We need a spacer between the top plate of a quadcopter's hub and the deck that takes its safety tether. Four stand in a square, 44 mm from the hub's axis.

Take the plate's upper face and the post's own axis as datum. The deck's underside is at 25 mm. One M3 countersunk screw runs through deck, post and plate into the arm below, and both plates have 3.4 mm holes. The deck's end is 10 mm wide there. A floating controller case stands 11 mm from the post's axis.

When the tether catches the aircraft, the screw carries 108 N upward, and the joint must stay tight. The place is dry. We use 80 a year.

The screw takes the tether's pull; the post only has to hold the distance and carry the screw's clamping force without settling. That calls for metal with square ends. Aluminium 6061-T6 is light and turns easily, and the whole shape comes from bar in one set-up.

The 3.4 mm bore runs through the full 25 mm, so the screw passes freely. The lower body is 8 mm in diameter, which gives a broad seat on the plate. Above it the post flares to 10.5 mm, then steps down at 19.5 mm to a 6 mm neck. The neck's end lies wholly under the 10 mm wide deck. Its ring of metal is π/4 × (6² - 3.4²) = 19 mm², so even a clamping force of 1,000 N would give only about 52 MPa. At its widest the post stays more than 5 mm clear of the controller case.

The part in build123d (millimetres):

```python
"""Deck post. A spacer: one long screw draws deck, post and top plate down on the arm's root."""

from build123d import *

M3_CLEAR = 3.4
POST_H, POST_D, POST_FLARE_D, POST_SHOULDER, POST_NECK_D = 25, 8, 10.5, 19.5, 6


def half_section(*points):
    """The outline of a round piece, as radius and height."""
    with BuildSketch(Plane.XZ) as sketch:
        with BuildLine():
            Polyline(*points, close=True)
        make_face()
    return sketch.sketch


r, neck, flare, bore = POST_D / 2, POST_NECK_D / 2, POST_FLARE_D / 2, M3_CLEAR / 2
with BuildPart() as post:
    revolve(half_section((bore, 0), (r, 0), (r, POST_SHOULDER - 4.5), (flare, POST_SHOULDER - 0.8), (flare, POST_SHOULDER),
                         (neck, POST_SHOULDER), (neck, POST_H), (bore, POST_H)), Axis.Z)

result = post.part
```
